A foam drone has a large lift-off hatch over its battery and camera. A sprung plastic barb at the hatch's rear edge has to snap onto something firmer than foam, and that is this part.

Datum: the rear edge of the hatch's small plate that carries the barb, positive forward.
- The barb is 3 mm wide. It reaches back to −1.8 mm. Its holding face starts 3 mm below the roof of a foam tunnel, and falls 0.7 mm toward the tip. Its stem starts at +0.1 mm.
- The tunnel's roof is flat, about 40 mm wide, and ends at −1 mm.
- A servo begins at −10.5 mm.
- The air lifts the hatch with up to 10 N.
- The hatch comes off several times a day, in cold and in sun.
- Weight matters; 300 a year.

The barb pulls upward, so a plate under the tunnel's roof is pressed against the foam. Straight on the foam, the barb's few square millimetres would crush it. A plate of 24 × 9 mm spreads 10 N to about 0.05 MPa on average. But the barb's sloping face bears on the plate's front edge, 4.85 mm ahead of the middle of the 8.3 mm that lie on foam, and tips the plate: the foam is pressed with about 0.23 MPa at the front, and the glue is pulled with about 0.13 MPa at the back. The shell's bead foam, of 50 g/l, gives at roughly 0.25 MPa and tears at more than that, so the plate holds, with little to spare at the front. The glue must reach right to the back edge. Before the series, a glued sample should be pulled with the full 10 N while warm from the sun, when foam is softest, and the foam must not stay dented.

The plate is 3 mm thick, so its underside lies just where the barb holds. Its front edge stands at −0.3 mm: 0.7 mm beyond the foam, so the barb slides on plastic and never on the roof's edge. That gives the barb 1.5 mm of hold and leaves 0.4 mm to its stem. At the back the plate ends 1.2 mm short of the servo.

ASA stands sun and cold, and glues well. A flat outline with 1 mm corners needs no mould, so it is laser-cut from sheet.

CAD program (build123d, mm):

```python
"""Hatch catch. Glued under the roof of the servo's tunnel.

y points forward, with the brief's datum at y = 284; z points up, with the tunnel's roof at z = 24.
"""

from build123d import *

CLIP_Y = (284, 356)
PAD_T = 3
TUNNEL = (22, 24)


def outline(points, r=0):
    """A face through corners (u, v) or (u, v, radius); r rounds those that name no radius."""
    if sum(a[0] * b[1] - b[0] * a[1] for a, b in zip(points, [*points[1:], points[0]])) < 0:
        points = points[::-1]
    face = Face(Wire.make_polygon([p[:2] for p in points]))
    for p in points:
        if radius := p[2] if len(p) > 2 else r:
            face = face.fillet_2d(radius, [face.vertices().sort_by_distance((*p[:2], 0))[0]])
    return face


def oblong(u0, u1, v0, v1, r=0):
    return outline([(u0, v0), (u1, v0), (u1, v1), (u0, v1)], r)


with BuildPart() as catch:
    with BuildSketch(Plane.XY.offset(TUNNEL[1] - PAD_T)):
        add(oblong(-12, 12, CLIP_Y[0] - 9.3, CLIP_Y[0] - 0.3, 1))
    extrude(amount=PAD_T)

result = catch.part
```
